- Shows flow direction on an upright gas trap and gives the user space to log each gas cylinder used.
- Surface: a polished aluminium cylinder, 60.3 mm across and straight for 295 mm. Domed ends begin beyond that.
- Two wall clips grip the same cylinder, one near each end, and each needs 25 mm of bare straight length.
- Weld seams, polished flush, lie 17.5 mm inside each end of the straight length; keep off them.
- Everything must be readable from the front without turning the trap.
- Indoors, up to 100 °C, handled and written on; it stays on for the trap's life.
- 4,000 a year.

Film that bends in one direction lies flat on a cylinder but wrinkles on a dome, so the label stays on the straight length. I use 0.15 mm polyester film with its own adhesive, cut on a steel-rule die and rolled on.

It is 76 mm wide, which wraps 76 ÷ 30.2 = 2.5 rad, or 144°. That keeps both edges within the half of the cylinder seen from the front. They are seen at a steep slant there, so the arrow and the log belong near the middle.

The length is 185 mm, leaving 110 mm of the straight part bare. Set 23 mm off centre, the label leaves 32 mm at one end and 78 mm at the other, enough for a clip at each. Its nearer edge stays 14.5 mm from a seam.

The corners are rounded to 3 mm, because a sharp corner is the first place to lift when hands rub past it.

The part in FreeCAD (millimetres):

```python
"""Label. Lies round the z axis, with its middle toward -x.

z = 0 is the label's own middle; on the trap it sits 23 mm from the middle of the straight length, toward the inlet (+z).
"""

from math import degrees
import FreeCAD as App
import Part
from FreeCAD import Vector

BARREL_D = 60.3
LABEL_L, LABEL_W, LABEL_T, LABEL_CORNER_R = 185, 76, 0.15, 3

wrap = degrees(2 * LABEL_W / (BARREL_D + LABEL_T))
r_in = BARREL_D / 2
r_out = r_in + LABEL_T
profile = Part.Face(Part.makePolygon([
    Vector(r_in, 0, -LABEL_L / 2),
    Vector(r_in, 0, LABEL_L / 2),
    Vector(r_out, 0, LABEL_L / 2),
    Vector(r_out, 0, -LABEL_L / 2),
    Vector(r_in, 0, -LABEL_L / 2),
]))
label = profile.revolve(Vector(0, 0, 0), Vector(0, 0, 1), wrap)
label = label.rotated(Vector(0, 0, 0), Vector(0, 0, 1), 180 - wrap / 2)

# the short edges through the thickness, at the four corners
corners = [e for e in label.Edges if e.Length < 2 * LABEL_T]
label = label.makeFillet(LABEL_CORNER_R, corners)

result = label
Part.show(result)
```
